Inside a survey drone, the autopilot sits on a small deck halfway up a stack, between the power board below and a radio deck above. The stack's four M3 standoffs, 5.5 mm across flats, stand on a 54 x 64 mm rectangle about the centre; the upper ones have studs 6 mm long that pass through this deck into the threads of the lower ones. The autopilot measures 62 x 44 mm and weighs 75 g, leads rise past the deck 39 mm ahead of the centre, 40 mm behind it and from 45 mm outward on both sides, and live terminals lie below; 100 decks are needed a year.

The deck carries 75 g, or about 2 N in a 3 g landing, so stiffness and strength are easy. What matters is that it weighs little and cannot short the board beneath it. Laser-cut plywood does both: at 70 x 78 x 3 mm it weighs about 11 g, and it needs no tool.

The outline comes from the leads. 70 mm along the stack leaves 4 mm to the axes of those ahead and 5 mm to those behind, and 78 mm across leaves 6 mm to those at the sides. It still holds the whole autopilot with a margin round it. Corners are rounded to 4 mm.

Thickness is set by the studs. A 6 mm stud through 3 mm of plywood leaves 3 mm of thread, one diameter, in the brass below. A thicker deck would take that away. The four holes are 3.4 mm, the usual clearance for M3.

CAD program (CadQuery, mm):

```python
"""Avionics deck."""

import cadquery as cq

CLEAR = {2.2: 2.5, 3: 3.4, 4: 4.5}  # clearance holes
PLY = 3
RAIL = (-245, 36, 32, 6, 12)  # x from, to, y, width, height
STACK_SIZE = (70, 120)
STACK_HOLES = (54, 2 * RAIL[2])
LOWER_DECK_W = 78

deck = (
    cq.Workplane("XY")
    .rect(STACK_SIZE[0], LOWER_DECK_W)
    .extrude(PLY)
    .edges("|Z")
    .fillet(4)
    .faces(">Z")
    .workplane(origin=(0, 0, PLY))
    .rarray(*STACK_HOLES, 2, 2)
    .hole(CLEAR[3])
)

result = deck
```
